- Closes the outer side of a load wheel's cover, above a removable guard.
- Datum: the wheel's axle; x forward, z up, y outward from the wheel's middle plane.
- The wheel is 285 mm in diameter; its outer face is at y 50. With the guard off, it must slide out sideways past this part.
- The cover's edge lies at y 58. Its outer surface starts low at the rear, slopes up to z 167.5 at x -85, and runs level to x 207. The leg's tip is at x 215.
- The guard is 8 mm thick, its inner face also at y 58. Its top edge is at z 97.5 ahead of x -110, and 18 mm lower behind x -128.
- Loads: knocks from pallets and feet only.
- Two per truck, 400 a year; welded on, then painted.

The wheel has to come out sideways, so this plate cannot simply cover it. I cut an arc of 147.5 mm radius about the axle, which clears the tyre by 5 mm all round. A 20 mm strip is left above the tyre, joining the broader front and rear ends. With the guard on, the arc still leaves the turning tyre bare in a window 50 mm high and 218 mm wide over the guard's top edge, where fingers can be drawn in. So I ask the guard's designer for a round tongue on that edge, of 145.5 mm radius about the axle: it fills the window to a gap of 2 mm, and comes off with the guard. The guard must then go on and off straight sideways, as on a slant the tongue would catch in this plate's arc. Behind x -128 the guard's low part leaves a gap of 20 mm under this plate, less than 20 mm from the tread, which lets a finger in as well. So I also ask that the guard's edge stay at z 97.5 back to x -158, where this plate ends, and step down only from there. The model below draws this plate alone, cut to suit both; the tyre is safely covered only by a guard that has the tongue and the longer high edge.

It is laser cut from 8 mm S355, the guard's thickness, so both outer faces lie flush at y 66. The lower edge stands at z 99.5, leaving a gap of 2 mm over the guard's high part, so that the guard comes and goes freely. The top follows the cover's slope and its level run, so one weld along that edge holds it. The front upper corner has a 12 mm radius, as it is at the leg's tip where pallets touch.

The part in build123d (millimetres):

```python
"""Fender cheek.

x runs forward from the truck's steering axis and z up from the floor, so the wheel's axle is at x 1385, z 142.5.
y = 0 is the middle of the plate's thickness, 62 outward from the wheel's middle plane."""

import math
from build123d import *

WHEELBASE = 1385
BASE_TOP = 225
LEG_BOX_END = 1200
LEG_TIP = 1600
LEG_HIGH = 310
GUARD_T = 8
GUARD_Z = 151
LOAD_D = 285
CUT = Mode.SUBTRACT


def outline(*points, mode=Mode.ADD):
    """A face through corners (u, v) or (u, v, radius)."""
    ends = []
    for before, corner, after in zip(points[-1:] + points[:-1], points, points[1:] + points[:1]):
        here = Vector(corner[:2])
        if len(corner) < 3 or not corner[2]:
            ends.append([here])
            continue
        back, ahead = (Vector(before[:2]) - here).normalized(), (Vector(after[:2]) - here).normalized()
        half = math.acos(back.dot(ahead)) / 2
        leg, rise = corner[2] / math.tan(half), corner[2] / math.sin(half) - corner[2]
        ends.append([here + back * leg, here + (back + ahead).normalized() * rise, here + ahead * leg])
    edges = []
    for this, following in zip(ends, ends[1:] + ends[:1]):
        edges += [Edge.make_three_point_arc(*this)] if len(this) > 1 else []
        edges += [Edge.make_line(this[-1], following[0])] if (this[-1] - following[0]).length > 1e-6 else []
    add(Face(Wire(edges)), mode=mode)


def holes(d, *points):
    with Locations(*points):
        Circle(d / 2, mode=CUT)


def fender_outline(low):
    rise = (LEG_HIGH - BASE_TOP) / 100
    start = LEG_BOX_END + max(0, low + 6 - BASE_TOP) / rise
    outline((start, low), (LEG_TIP, low), (LEG_TIP, LEG_HIGH, 12), (LEG_BOX_END + 100, LEG_HIGH, 158), (start, max(low + 6, BASE_TOP)))


with BuildPart() as part:
    with BuildSketch(Plane.XZ):
        fender_outline(GUARD_Z + 91)
        holes(LOAD_D + 10, (WHEELBASE, LOAD_D / 2))
    extrude(amount=GUARD_T / 2, both=True)

result = part.part
```
